An earmuff's cup hangs in this fork, which folds on a hinge at the foot of the headband. From the hinge axis, the cup's pivot axis is parallel and 59.2 mm away. The cup is an oval of 100 x 78 mm with a 5 mm socket in each long side, through a 3.5 mm wall with 2 mm of room behind; as it turns, its edge sweeps 51 mm from the pivot.

The hinge lug is 20 mm wide, with an eye of 7.2 mm, a 4 mm bore and a neck 4 mm thick. The neck stands at 50 degrees to the line between the axes when folded and 160 degrees when open, and the fork must stop at both. Two notches in the eye, 0.55 mm deep, lie 98 and 208 degrees on from the neck for a click. The pin has a 3.8 mm shank and a 7.2 mm head, 2 mm high, which must sit flush. Its far end is split and snaps out to 4.8 mm wide, 42.4 mm from the head; the 1.6 mm nose there must not stand out either. Opening the earmuffs loads the hinge with 1.2 N m. The cup should not flop. 300,000 a year.

The fork has to spring over the cup and carry its own click spring, so it is moulded in acetal. Its arms are 4 mm thick and follow the cup's oval 2 mm outside it. That puts the fork's inside 52 mm from the pivot, and the cup's 51 mm sweep passes.

Each arm ends in a split stud of 4.8 mm. Its head, 6.1 mm wide, snaps behind the socket's wall, and each prong stays sprung by 0.15 mm to brake the cup.

The knuckle is 46 mm wide, which leaves ears almost 11 mm long beside the lug. The web between them is cut to the neck's path, so its two ends are the stops. A leaf 7 mm long and 8 mm wide, cut free in this web, carries the tooth for the eye's notches. Pockets thin the heavy roots of the arms. The studs lie on the mould's parting, and only the bore needs side cores, one from each end.

The model, in FreeCAD:

```python
"""Yoke."""

import FreeCAD as App
import Part
from FreeCAD import Vector
from math import atan2, copysign, cos, degrees, radians, sin, sqrt, tan

crown_r, shoulder_r, leg_r = 60, 17, 93.8
crown_angle, leg_start = 30, -24.5
play = 0.2
slot_w = 1.2
lug_w, eye_r, neck_t = 20, 3.6, 4
hinge_r, hinge_angle, knuckle_r, nub_r, head_d = 96, 36.4, 5.4, 6, 7.2
fold = 110  # swing of a yoke: on an average head it then hangs plumb, and the knuckle stays clear of the skull
knuckle_w = 46
bore_d = 4
head_h = 2
leaf_w, leaf_root, leaf_tip, leaf_y, click_h, click_angle = 8, 5, -2, -4.6, 0.55, 258  # detent in the yoke's web, about 100 N mm
catch, split_w, nose_l = 0.4, 1.6, 1.6  # snap heads of pins and studs
stud_grip, grip_l = 0.15, 1  # each prong of a stud is drawn so far into its socket: they brake the cup with about 24 N mm
cup_a, cup_z, oval_angle = 50, 63.5, 55
cup_b, wall = 39, 3.5
cushion_h = 8
pivot_z = 7
socket_d = 5
arm_front = [(12, -7.1), (27, -7.9), (47, -6.4), (63.5, -2.9)]
arm_tip = (70, 7.6)
arm_back = [(53.5, 9.4), (49.5, 5.4), (42, 1.9), (31, -0.2), (20.5, -0.8), (12, -0.4)]
tip_bevel = Vector(-1.6, 2.2, 1.7)
arm_gap, arm_t, arm_crown = 2, 4, 0.5
tip_pad = [(37, -4.5), (42.5, -1.3), (54, 0.6), (75, 0.6)]  # how far the tips stand beyond the arms

origin = Vector(0, 0, 0)
x_axis, y_axis, z_axis = Vector(1, 0, 0), Vector(0, 1, 0), Vector(0, 0, 1)


def polar(radius, angle):
    return Vector(radius * cos(radians(angle)), radius * sin(radians(angle)), 0)


shoulder = polar(crown_r - shoulder_r, 90 + crown_angle)
leg_offset = shoulder + polar(leg_r - shoulder_r, leg_start)
leg_centre = Vector(leg_offset.x, nub_r + polar(hinge_r, hinge_angle).y, 0)
hinge = leg_centre - polar(hinge_r, hinge_angle)
pivot = Vector(-cushion_h - pivot_z, cup_z, 0)
arm_l = (pivot - hinge).Length
arm_angle = degrees(atan2(pivot.y - hinge.y, pivot.x - hinge.x))


def both_sides(half):
    """A closed outline from its half above the x axis."""
    return half + [(x, -y) for x, y in half[::-1] if y]


def prism(points, height):
    """A prism that stands on a polygon in the XY plane."""
    corners = [Vector(*point) for point in points]
    return Part.Face(Part.makePolygon(corners + corners[:1])).extrude(Vector(0, 0, height))


def round_outline(core, radius, z):
    """Outline that runs at radius round the corners of a rectangle or the two centres of a slot."""
    turn = 360 / len(core)
    edges = []
    for k, (x, y) in enumerate(core):
        centre = Vector(x, y, z)
        next_centre = Vector(*core[(k + 1) % len(core)], z)
        end = 90 + turn * k
        edges.append(
            Part.Arc(
                centre + polar(radius, end - turn),
                centre + polar(radius, end - turn / 2),
                centre + polar(radius, end),
            ).toShape()
        )
        edges.append(Part.makeLine(centre + polar(radius, end), next_centre + polar(radius, end)))
    return Part.Wire(edges)


def oval_radii(a, b):
    """End and side radius of a four-arc oval with half axes a and b."""
    c, s, _ = polar(1, oval_angle)
    apart = (a - b) / (c + s - 1)
    return a - apart * c, b + apart * s


def short_arc(centre, start, end):
    """The shorter arc round centre from start to end."""
    middle = ((start + end) * 0.5 - centre).normalize() * (start - centre).Length
    return Part.Arc(start, centre + middle, end).toShape()


def spline(points, **tangents):
    curve = Part.BSplineCurve()
    curve.interpolate(Points=points, **tangents)
    return curve.toShape()


def round_corner(first, second, radius):
    """Two edges that meet in a corner, trimmed, with the arc that rounds it between them."""
    u1, u2 = first.LastParameter, second.FirstParameter  # where the arc touches
    turn = first.tangentAt(u1).cross(second.tangentAt(u2)).z
    to_centre = Vector(0, 0, copysign(radius, turn))
    for _ in range(40):
        t1, t2 = first.tangentAt(u1), second.tangentAt(u2)
        centre1 = first.valueAt(u1) + to_centre.cross(t1)
        centre2 = second.valueAt(u2) + to_centre.cross(t2)
        apart, spread = centre2 - centre1, t1.cross(t2).z
        u1 += apart.cross(t2).z / spread / first.derivative1At(u1).Length
        u2 += apart.cross(t1).z / spread / second.derivative1At(u2).Length
    arc = short_arc(centre1, first.valueAt(u1), second.valueAt(u2))
    first = first.Curve.toShape(first.FirstParameter, u1)
    second = second.Curve.toShape(u2, second.LastParameter)
    return first, arc, second


def fork_outline(inset):
    """The yoke seen from the side of the head, smaller all round by inset."""
    gap, out = arm_gap + inset, arm_gap + arm_t - inset
    line = Part.makeLine

    # outside: knuckle, arm and tip
    end_r, side_r = oval_radii(cup_a + out, cup_b + out)
    end_centre = Vector(arm_l - cup_a - out + end_r, 0, 0)
    side_centre = Vector(arm_l, cup_b + out - side_r, 0)
    joint = end_centre + polar(end_r, 180 - oval_angle)
    half_w = knuckle_w / 2 - inset
    knuckle_end = Vector(-3 * nub_r, half_w, 0)
    knuckle_corner = Vector(end_centre.x - sqrt(end_r**2 - half_w**2), half_w, 0)
    pad = [Vector(x, cup_b + out + y, 0) for x, y in tip_pad]
    along, from_centre = (pad[1] - pad[0]).normalize(), pad[0] - side_centre
    k = from_centre.dot(along)
    pad_corner = pad[0] + along * (sqrt(k**2 - from_centre.dot(from_centre) + side_r**2) - k)

    flank, flank_arc, arm_end = round_corner(
        line(knuckle_end, knuckle_corner), short_arc(end_centre, knuckle_corner, joint), 2
    )
    arm_side, pad_arc, ramp = round_corner(
        short_arc(side_centre, joint, pad_corner), line(pad_corner, pad[1]), 2
    )
    ramp, ramp_arc, slope = round_corner(ramp, line(pad[1], pad[2]), 2)
    slope, slope_arc, top = round_corner(slope, line(pad[2], pad[3]), 2)

    # inside: room for the cup
    end_r, side_r = oval_radii(cup_a + gap, cup_b + gap)
    end_centre = Vector(arm_l - cup_a - gap + end_r, 0, 0)
    side_centre = Vector(arm_l, cup_b + gap - side_r, 0)
    joint = end_centre + polar(end_r, 180 - oval_angle)
    inner_tip = Vector(pad[3].x, cup_b + gap, 0)
    inner_top = Vector(arm_l, cup_b + gap, 0)

    upper = [
        flank, flank_arc, arm_end, arm_side, pad_arc, ramp, ramp_arc, slope, slope_arc, top,
        line(pad[3], inner_tip),
        line(inner_tip, inner_top),
        short_arc(side_centre, inner_top, joint),
    ]
    lower = [edge.mirror(origin, y_axis) for edge in reversed(upper)]
    inner_end = short_arc(end_centre, joint, Vector(joint.x, -joint.y, 0))
    knuckle_back = line(Vector(knuckle_end.x, -half_w, 0), knuckle_end)
    return Part.Wire([*upper, inner_end, *lower, knuckle_back])


def lug_room():
    """What the hinge lug sweeps in the upper half of the yoke; its two ends are the hinge's stops."""
    neck = 90 + hinge_angle - arm_angle
    height = lug_w / 2 + play
    sweep = [origin] + [polar(2 * nub_r, neck + fold * k / 3) for k in range(4)]
    parts = [prism(sweep, height)]
    for angle in (neck, neck + fold):
        stop = Part.makeBox(2 * nub_r, neck_t, height, Vector(0, -neck_t / 2, 0))
        parts.append(stop.rotated(origin, z_axis, angle))
    # room over the detent's leaf
    parts.append(
        prism(
            [(leaf_tip - slot_w, leaf_y), (leaf_root, leaf_y), (leaf_root + 0.1, 0.6), (2 * nub_r, nub_r), (leaf_tip - slot_w, nub_r)],
            leaf_w / 2 + slot_w,
        )
    )
    return Part.makeCylinder(eye_r + 2 * play, height).multiFuse(parts).removeSplitter()


def yoke_pocket():
    """Pocket that cores out the thick root of an arm."""
    corner_r, depth = 1.5, 2 * nub_r
    x, y = 4 / 2 - corner_r, 8.5 / 2 - corner_r
    core = [(x, y), (-x, y), (-x, -y), (x, -y)]
    bottom = round_outline(core, corner_r, 0)
    top = round_outline(core, corner_r + depth * tan(radians(1)), depth)
    pocket = Part.makeLoft([bottom, top], True, True)
    return pocket.rotated(origin, x_axis, -90).translated(
        Vector(knuckle_r + 0.6, 1.8 - nub_r, (lug_w + knuckle_w) / 4)
    )


def snap_shank(hole_d, length, split_l, grip):
    """A shank that turns in its hole, with a split head below z = 0 that closes to pass it; with grip, its prongs stay sprung."""
    shank_r = (hole_d - play) / 2
    shank = Part.makeCylinder(shank_r, length)

    x = grip + play / 2
    prongs = Part.Face(round_outline([(x, 0), (-x, 0)], shank_r, 0)).extrude(Vector(0, 0, grip_l))

    x = catch + grip + play / 2
    core = [(x, 0), (-x, 0)]
    nose_r = shank_r - nose_l * tan(radians(22))
    head = Part.makeLoft([round_outline(core, shank_r, 0), round_outline(core, nose_r, -nose_l)], True, True)

    x = split_l - split_w / 2
    gap = Part.Face(round_outline([(x, 0), (-x, 0)], split_w / 2, -hole_d)).extrude(Vector(0, 0, 2 * hole_d))
    gap = gap.rotated(origin, x_axis, 90).rotated(origin, y_axis, 90)
    return shank.cut(gap).fuse(prongs.cut(gap)).fuse(head.cut(gap)).removeSplitter()


down, bevel_z = 270 - arm_angle, cup_b + arm_gap + arm_t + tip_pad[-1][1] - tip_bevel.z

# the yoke seen along its hinge
front_points = [Vector(0, -nub_r, 0)] + [Vector(x, y, 0) for x, y in arm_front]
back_points = [Vector(x, y, 0) for x, y in arm_back] + [polar(knuckle_r, 15)]
tip_point = Vector(*arm_tip, 0)

knuckle = Part.Arc(polar(knuckle_r, 15), polar(knuckle_r, (down - 8) / 2), polar(knuckle_r, down - 23)).toShape()
front = spline(front_points, InitialTangent=Vector(1, 0, 0), FinalTangent=Vector(1, 0.25, 0))
tip_front = Part.makeLine(front_points[-1], tip_point)
tip_back = Part.makeLine(tip_point, back_points[0])
back = spline(back_points)

front, front_arc, tip_front = round_corner(front, tip_front, 4)
tip_front, tip_arc, tip_back = round_corner(tip_front, tip_back, 1.5)
tip_back, back_arc, back = round_corner(tip_back, back, 2)
back, heel_arc, knuckle = round_corner(back, knuckle, 1.5)

nub = Part.Arc(polar(nub_r, down), polar(nub_r, down + arm_angle / 2), front_points[0]).toShape()
bridge = spline(
    [polar(knuckle_r, down - 23), polar(nub_r, down)],
    InitialTangent=polar(1, down - 23 + 90),
    FinalTangent=polar(1, down + 90),
)
side = Part.Face(
    Part.Wire(
        [knuckle, bridge, nub, front, front_arc, tip_front, tip_arc, tip_back, back_arc, back, heel_arc]
    )
)

sections = []
for y, inset in ((-12, arm_crown), (0, 0), (12, arm_crown)):  # crowned, for draft
    section = fork_outline(inset)
    section.Placement = App.Placement(Vector(0, y, 0), App.Rotation(x_axis, 90))
    sections.append(section)
profile = side.extrude(Vector(0, 0, 4 * cup_b)).translated(Vector(0, 0, -2 * cup_b))
yoke = Part.makeLoft(sections, True, False, False, 8).common(profile)
yoke = yoke.makeFillet(1, yoke.Edges)

# the upper half, mirrored at the end
yoke = yoke.common(Part.makeBox(4 * arm_l, 4 * arm_l, 2 * cup_b, Vector(-2 * arm_l, -2 * arm_l, 0)))

# bevel round the front edges of the tip
tip = side.extrude(tip_bevel * 2).translated(Vector(play, -play, bevel_z))
bevel = Part.makeBox(3 * arm_l, arm_l, arm_t, Vector(-1.5 * arm_l, -arm_l / 2, bevel_z)).cut(tip)
yoke = yoke.cut(bevel).cut(lug_room()).cut(yoke_pocket())

# slot that frees the detent's leaf
leaf_slot = prism(
    [
        (leaf_root, leaf_w / 2),
        (leaf_tip, leaf_w / 2),
        (leaf_tip, 0),
        (leaf_tip - slot_w, 0),
        (leaf_tip - slot_w, leaf_w / 2 + slot_w),
        (leaf_root, leaf_w / 2 + slot_w),
    ],
    2 * nub_r,
).rotated(origin, x_axis, 90)
# its tooth
tooth = (
    prism(both_sides([(1.8, 2.9), (-click_h, 0.15)]), leaf_w / 2)
    .translated(Vector(eye_r, 0, 0))
    .rotated(origin, z_axis, click_angle)
    .common(Part.makeBox(2 * nub_r, 4 * nub_r, 2 * leaf_w, Vector(leaf_tip, -2 * nub_r, -leaf_w)))
)
yoke = yoke.cut(leaf_slot).fuse(tooth)

yoke = yoke.cut(Part.makeCylinder(bore_d / 2, knuckle_w / 2))
yoke = yoke.cut(Part.makeCylinder(head_d / 2 + play, 2 * head_h, Vector(0, 0, knuckle_w / 2 - head_h)))

# stud that snaps behind the wall of the cup
stud = snap_shank(socket_d, wall + arm_gap + 1, wall + arm_gap - play, stud_grip)
yoke = yoke.fuse(stud.translated(Vector(arm_l, 0, cup_b - wall - play)))

result = yoke.fuse(yoke.mirror(origin, z_axis)).removeSplitter()
Part.show(result)
```
